- Sits in a thin plate at the rear of a robot's wrist joint. It holds the bearing of a turning cable tube, and the wires that leave the tube.
- Datum: the plate's underside, z = 0; the joint's cover lies toward +z.
- Plate: aluminium, 1.52 thick, hole Ø18. The bush goes in from above without tools.
- Bearing: Ø15 outside, 4 wide, lower face at z = −1.2, pressed in from below. It may not work loose.
- Cable tube: bore Ø8.1, ending level with the bearing's upper face.
- Four wires, a bundle of 2.4 mm, twist by a turn each way. They must not touch the tube's metal edge, and must be tied down above it. Their slim plugs pass through an 8 mm hole.
- Free height above the datum: 18 mm.
- 9,000 a year.

Wires that twist all day need a smooth, slippery edge, and the bush must snap into its plate. Acetal does both, and at 9,000 a year it is moulded in one piece with its tie post.

Two lugs opposite each other, 4 mm wide and 0.2 mm proud, catch under the plate, and a Ø20 collar rests on top. The bearing's seat lies inside the lugs, so once the bearing is pressed in, they can't spring back: the bearing locks the bush. The collar is held down meanwhile, for the lugs alone bear only some 100 N. The seat is bored after moulding to 14.96 mm, since moulding alone won't hold a grip of 0.04 mm.

The lugs are there so that the bush goes in without tools. A barb all round, 0.3 mm proud, would have to shrink a closed ring by 0.6 mm in 18, or 3.3%. Acetal bears that once, but it takes some 600 N, and a thumb gives about 100. Of the lugs, the one below the tie post is hooked under the plate, then the other is pressed in; 0.1 mm of play under the plate lets the bush lean for that. The second lug gives way by 0.2 mm instead of 0.3, and bends some 12 of the ring's 57 mm: 600 × 0.2/0.3 × 12/57 = 84 N. That is a rough sum and close to what a thumb gives, so it is to be tried on the first mouldings.

Above the bearing the bush narrows to Ø8, just inside the tube's Ø8.1 bore, so the wires lean on acetal and not on the tube's edge. A relief keeps the bush off the bearing's inner ring and the turning tube.

The tie post, 3 × 3 mm, rises 8 mm above the neck to z = 12.5. Its head stands out 1 mm and stops the cable tie from slipping off. The bush's top slopes away under the post's back, so the back reaches 0.2 mm lower than the neck's top, to z = 4.3, and all 3 mm of the foot are joined. With a level foot at z = 4.5, only the inner 2 mm would be, and the rest would leave a slit of up to 0.1 mm. No mould can form that, and it would leave the foot 44% of its strength in bending.

CAD program (CadQuery, mm):

```python
"""Wrist tube bush."""

import math
import cadquery as cq

FIRM_PRESS = 0.04
DRAFT = 1
STEADY_W = 4
BUSH_DROP = 1.2
BUSH_TOP = 4.5
TIE_POST_T = 3
TIE_POST_ROOT = 0.2  # the post's back reaches so far down into the bush's sloping top
BUSH_LUG = 4, 0.2, 0.1  # width, how far it stands out, play under the plate
PLATE_T = 1.52


def tan(degrees):
    return math.tan(math.radians(degrees))


def spaced(count, first=0):
    return [first + k * 360 / count for k in range(count)]


class Module:
    """The sizes of one joint module that its tube bush needs."""

    def __init__(s, steady_d, neck_d, tie_heads):
        s.steady_d, s.neck_d, s.tie_heads = steady_d, neck_d, tie_heads
        s.bush_d = s.steady_d + 3


SMALL = Module(steady_d=15, neck_d=8, tie_heads=(8,))


def broken(corners):
    """A half section (r, z); a third number chamfers that corner."""
    points = []
    for k, (r, z, *size) in enumerate(corners):
        for nr, nz, *_ in (corners[k - 1], corners[(k + 1) % len(corners)]) if size else ():
            share = size[0] / math.hypot(nr - r, nz - z)
            points.append((r + (nr - r) * share, z + (nz - z) * share))
        points += [] if size else [(r, z)]
    return points


def section(corners):
    return cq.Workplane("XZ").polyline(broken(corners)).close()


def bush_section(s, stock=0):
    """Carries the cable tube's bearing, which wedges it tight in the plate; z = 0 is the plate's underside, where its lugs catch.
    Its neck keeps the wires off the tube's edge, and lets their plugs through."""
    seat, bore, neck, stop = s.bush_d / 2, (s.steady_d - FIRM_PRESS) / 2 - stock, s.neck_d / 2, STEADY_W - BUSH_DROP
    return [(bore, -BUSH_DROP, 0.3), (seat - 0.2, -BUSH_DROP), (seat, -0.3), (seat, PLATE_T), (seat + 1, PLATE_T),
            (seat + 1, BUSH_TOP - 0.4, 0.6), (neck + 2, BUSH_TOP), (neck, BUSH_TOP), (neck, stop + 0.5, 0.3), (bore - 0.8, stop + 0.5),
            (bore - 0.8, stop), (bore, stop)]


def bush_lug(s):
    """The lug below the tie post, which is hooked under the plate first; its play lets the bush lean for that."""
    seat, (width, out, play) = s.bush_d / 2, BUSH_LUG
    ring = section([(seat - 0.2, -BUSH_DROP), (seat + out, -0.3), (seat + out, -play), (seat - 0.5, -play)]).revolve(
        360, (0, 0, 0), (0, 1, 0))
    return ring.intersect(cq.Workplane(origin=(-s.bush_d / 2, 0, 0)).box(s.bush_d, width, s.bush_d).translate((0, 0, 0)))


def tie_post(s):
    """The finger on a bush that the wires are tied to, as high up as the cap allows; a head keeps the tie in its place."""
    neck, back, top = s.neck_d / 2, s.neck_d / 2 + TIE_POST_T, BUSH_TOP + s.tie_heads[-1]
    heads = [(back + out, BUSH_TOP + head - under) for head in s.tie_heads for out, under in ((0, 1), (1, 1), (1, 0), (0, 0))]
    ring = section([(neck, BUSH_TOP), (back, BUSH_TOP - TIE_POST_ROOT), *heads[:-1], (neck + s.tie_heads[-1] * tan(DRAFT), top)]).revolve(
        360, (0, 0, 0), (0, 1, 0))
    return ring.intersect(cq.Workplane(origin=(-s.bush_d / 2, 0, 0)).box(s.bush_d, TIE_POST_T, 3 * top))


s = SMALL

part = section(bush_section(s)).revolve(360, (0, 0, 0), (0, 1, 0))
for angle in spaced(2):
    part = part.union(bush_lug(s).rotate((0, 0, 0), (0, 0, 1), angle))

result = part.union(tie_post(s))
```
